This is the rear end of a robot's removable gripper, drawn onto the arm by a loose ring with an M62 × 1.5 inside thread that pulls with 10 kN. Ahead of the arm's tool face, the ring reaches to 11.7 mm, and a fixed plate has a 59.8 mm rim at 3 mm and a 54 mm boss up to 10, with a 21 mm hole and two 5 mm pins, 6 proud, at radius 22 (80 and 280°); a 16 mm plug with spring contacts, 8 long, must reach back to -4. The gripper's body, 62 mm across with a 51 mm spigot 2 long, starts at 24 mm, with four M3 screws at (±14, ±24) and four 3 mm pins, 6 proud, at radius 28.2 (30, 90, 270, 330°). Cables go out underneath at 16.5 mm, 5 and -8.6 off centre, in two 7 mm bushes. Angles count from the top, anticlockwise as seen from the gripper's fingers; the screws' places are given up first, then toward 90°, and the cables' offsets also count toward 90°. Bending reaches 120 N m, torque 96; 60 a year.

Nearly every surface is round about one axis, so it is turned from 6061. A skirt with the M62 thread slides over the plate's boss, and its end bears on the plate's rim, a ring from 54 to 59.8 mm. Clamped with 10 kN, that ring starts to open at about 10,000 × 0.0136 = 136 N m, just above the 120 it may see.

Torque goes through the two pins: 96 N m at radius 22 is 2.2 kN each, about 75 MPa in the holes. They are reamed to 5.1 so the gripper slides on by hand, and the uneven angles let it on one way only.

A 20 mm nose reaches through the plate and holds the contact plug. Behind it a 36 mm room lets the cables turn down to the two 7 mm holes. The M3 threads and the holes for the body's pins lie in the solid rim round that room.

The model, in build123d:

```python
"""Claw adapter. Its skirt has the coupling's thread, and its nose holds the contact pins.
z runs forward along the tool, with the arm's tool face at z = 174; x is up"""

import functools
import math
from types import SimpleNamespace as Sizes
from build123d import *

FLANGE_X = 174  # the arm's tool face
THREAD_PITCH = {2: 0.4, 2.5: 0.45, 3: 0.5, 4: 0.7, 5: 0.8, 6: 1, 8: 1.25, 10: 1.5}
LEAD_IN = 0.4  # chamfer on turned edges, bores and spigots
DOWEL_PLAY = 0.1  # the holes that slide onto the plate's and the body's pins are reamed so much over them
SMALL_DRIVE = Sizes(name="Small servo drive", size=(50, 40), holes=(44, 34), screw=2.5, pad=(22, 22), pegs=[], lying=(), leads=18.5, fuse=(-18.5, 8),
                    plugs={"in": (19, 5, 18.5), "motor": (19, -8.6, 18.5), "out": (-19, -4, 18.5), "encoder": (-4.5, -17, 6), "scale": (-14, -17, 6), "brake": (-13, 17, 6)})
ISO_FLANGE = Sizes(d=50, pcd=40, recess=25, depth=4, dowel=6)  # ISO 9409-1-40-4-M6
TOOL_CONTACTS = Sizes(d=16, pad=10, pins=8, grip=0.04)  # in the middle of the flange and of the tool
COUPLING = Sizes(thread=62, pitch=1.5, relief=2.5, rim=59.8, seat=177, boss=54, top=184, bore=21, head=6.2, dowels=(22, (80, 280), 5))  # dowels: radius, angles, diameter
ADAPTER = Sizes(shoulder=186, floor=(184.2, 186.2), end=198, sleeve=65, bore=51, room=36, nose=20, wires=190.5)
CLAW_BODY = Sizes(end=236, d=62, bore=46, spigot=50, screws=[(y, z) for y in (-14, 14) for z in (-24, 24)])
CLAW_DOWELS = Sizes(radius=28.2, angles=(30, 90, 270, 330), d=3, length=12)  # in each end of the body
CLAW_BOX = Sizes(x=(179, 237), top=-25, seam=-47, bottom=-65, half=32, roof=-39, floor=-59, room=(52, 44), seal=(57, 49), recess=-36, sleeve=(7, 19), screws=(207, 225), lid_screws=(42, 54), corner=5)
FLIP = Rot(180, 0, 0)
FROM_FRONT = Location(Plane(origin=(0, 0, 0), x_dir=(0, 1, 0), z_dir=(1, 0, 0)))  # z along the link, x up
FROM_BELOW = Rot(90, 0, 0)


def polar(radius, angle, centre=(0, 0)):
    return centre[0] + radius * math.cos(math.radians(angle)), centre[1] + radius * math.sin(math.radians(angle))


def within(frame, places, lift=0):
    """The places as seen from outside a frame, each lifted along its own z."""
    return [frame * place * Pos(0, 0, lift) for place in places]


def outline(points, plane=Plane.XY):
    """A polygon; a third number rounds that corner."""
    with BuildSketch(plane) as sketch:
        with BuildLine():
            Polyline(*[p[:2] for p in points], close=True)
        make_face()
        for x, y, radius in (p for p in points if len(p) == 3):
            fillet(sketch.vertices().sort_by_distance((x, y, 0))[0], radius)
    return sketch.sketch


def section(points, edge=LEAD_IN, plane=Plane.XZ):
    """Half a section (radius, height) to revolve, with a chamfer on each square outside corner."""
    points = [p for p, q in zip(points, points[1:] + points[:1]) if math.dist(p, q) > 1e-6]
    sense = sum(a[0] * b[1] - a[1] * b[0] for a, b in zip(points, points[1:] + points[:1]))
    broken = []
    for before, corner, after in zip(points[-1:] + points, points, points[1:] + points[:1]):
        u, v = Vector(before) - Vector(corner), Vector(after) - Vector(corner)
        if edge and corner[0] and abs(u.dot(v)) < 1e-6 and v.cross(u).Z * sense > 0 and min(u.length, v.length) > 2.4 * edge:
            broken += [tuple(Vector(corner) + w.normalized() * edge)[:2] for w in (u, v)]
        else:
            broken.append(corner)
    return outline(broken, plane)


def steps(*stations):
    """One side of a stepped section, from (diameter, from, to) in order."""
    return [(d / 2, z) for d, start, end in stations for z in (start, end)]


@functools.cache
def revolved(*points):
    return Solid.revolve(Face(Wire.make_polygon([(r, 0, z) for r, z in points])), 360, Axis.Z)


def sink(places, *profile):
    """Cuts a round hole at each place; its profile is (radius, height) from the mouth down."""
    with Locations(*places):
        add(revolved((0, profile[0][1]), *[p for p in profile if p[0]], (0, profile[-1][1])), mode=Mode.SUBTRACT)


def drill(places, d, depth, over=0):
    sink(places, (d / 2, over), (d / 2, -depth))


def tap(places, thread, depth, over=0):
    """Blind threads, drilled two pitches deeper. A thread that runs through is a plain hole of its size."""
    core, end = (thread - THREAD_PITCH[thread]) / 2, depth + 2 * THREAD_PITCH[thread]
    sink(places, (thread / 2, over), (thread / 2, -depth), (core, -depth), (core, -end), (0, -end - core * math.tan(math.radians(20))))


def ream(places, d, depth):
    """Blind dowel holes, drilled on past the reamer."""
    core = round(d - 0.2, 1) / 2
    sink(places, (d / 2, 0), (d / 2, -depth), (core, -depth), (core, -depth - 1), (0, -depth - 1 - core * math.tan(math.radians(20))))


def claw_screws(z):
    return [Pos(x, y, z) for x, y in CLAW_BODY.screws]


def box_wires(y):
    """Over the drive's supply plug and its motor plug."""
    return [Pos(ADAPTER.wires, y, SMALL_DRIVE.plugs[plug][1]) * FROM_BELOW for plug in ("in", "motor")]


def dowels_round(radius, angles, z, under=False):
    return [Pos(*polar(radius, angle), z) * (FLIP if under else Location()) for angle in angles]


def claw_dowels(z, under=False):
    return dowels_round(CLAW_DOWELS.radius, CLAW_DOWELS.angles, z, under)


def drive_dowels(z, under=False):
    return dowels_round(*COUPLING.dowels[:2], z, under)


a, c, (back, floor) = ADAPTER, COUPLING, ADAPTER.floor
tip, relief, seat = FLANGE_X - ISO_FLANGE.depth + 1, a.shoulder - c.relief, FLANGE_X - ISO_FLANGE.depth + TOOL_CONTACTS.pins
with BuildPart() as adapter:
    revolve(section(steps((a.nose, tip, back), (c.boss, back, c.seat), (c.thread, c.seat, relief), (c.rim, relief, a.shoulder), (a.sleeve, a.shoulder, a.end), (a.bore, a.end, a.end - 2.5),
                          (a.room, a.end - 2.5, floor), (10, floor, seat), (TOOL_CONTACTS.d, seat, tip))), Axis.Z)
    ream(drive_dowels(back, under=True), c.dowels[2] + DOWEL_PLAY, 6.2)
    tap(claw_screws(a.end), 3, 7)
    ream(claw_dowels(a.end), CLAW_DOWELS.d + DOWEL_PLAY, CLAW_DOWELS.length / 2 + 0.3)
    drill(within(FROM_FRONT.inverse(), box_wires(-a.sleeve / 2)), CLAW_BOX.sleeve[0], 20)

result = adapter.part
```
